A spray nozzle sits in the wall of a fogging robot's plastic head. Something behind the wall must stop it from being pushed in or turning. Datum: the nozzle's axis and the wall's flat inner face.

The wall is 2.5 mm polypropylene with a 25 mm hole. The nozzle's 24.8 mm collar lies in that hole, its back flush with the inner face. Behind the collar the steel body is 22 mm in diameter. One flat, 9.5 mm from the axis and facing down, runs along both body and collar. Two 4.2 mm tapping screws come from inside, 19 mm to each side of the axis, through the wall into an outer dome.

A rubber ring presses the nozzle inward with about 100 N. Tightening its cap turns it with up to 2 N m. The flat area inside is about 100 mm across. Peroxide may drip here. 400 a year.

Flat sheet does all of this, so the part is one laser-cut profile in 1.52 mm stainless 304, tumbled to remove burrs and passivated against peroxide.

The central hole is D-shaped: 22.2 mm in diameter with a flat 9.6 mm from the axis. It slips over the body with 0.1 mm all round. Except along the flat, the collar is larger than the hole by 1.3 mm all round and rests on that ledge, which takes the 100 N. The flat stops the nozzle after 1 to 2° of turn.

The outline is a 52 x 34 mm slot shape, which leaves at least 4.7 mm of metal round every hole. Two 4.5 mm holes use the dome's own screws, so the plate needs no fixings of its own. They also take the cap's torque: 2 N m / 38 mm = 53 N each.

CAD program (CadQuery, mm):

```python
"""Nozzle plate. z is the nozzle's axis and points out of the head, y is up; the face at z = THIN lies on the wall."""

import math

import cadquery as cq

THIN = 1.52
CLEAR = {3: 3.4, 4: 4.5, 5: 5.5, 6: 6.6}  # ISO 273 medium
POD_SCREW = 19
NOZZLE_D = 22
NOZZLE_FLAT = 9.5
NOZZLE_PLAY = 0.2
NOZZLE_PLATE = (52, 34)


def pair(x, y):
    return [(x, y), (-x, y)]


POD_SCREWS = pair(POD_SCREW, 0)

nozzle_r = (NOZZLE_D + NOZZLE_PLAY) / 2
flat_y = -(NOZZLE_FLAT + NOZZLE_PLAY / 2)
flat_x = math.sqrt(nozzle_r**2 - flat_y**2)

plate = (
    cq.Workplane("XY")
    .slot2D(*NOZZLE_PLATE)
    .pushPoints(POD_SCREWS)
    .circle(CLEAR[4] / 2)
    .extrude(THIN)
)
nozzle = (
    cq.Workplane("XY")
    .moveTo(flat_x, flat_y)
    .threePointArc((0, nozzle_r), (-flat_x, flat_y))
    .close()
    .extrude(THIN)
)

result = plate.cut(nozzle)
```
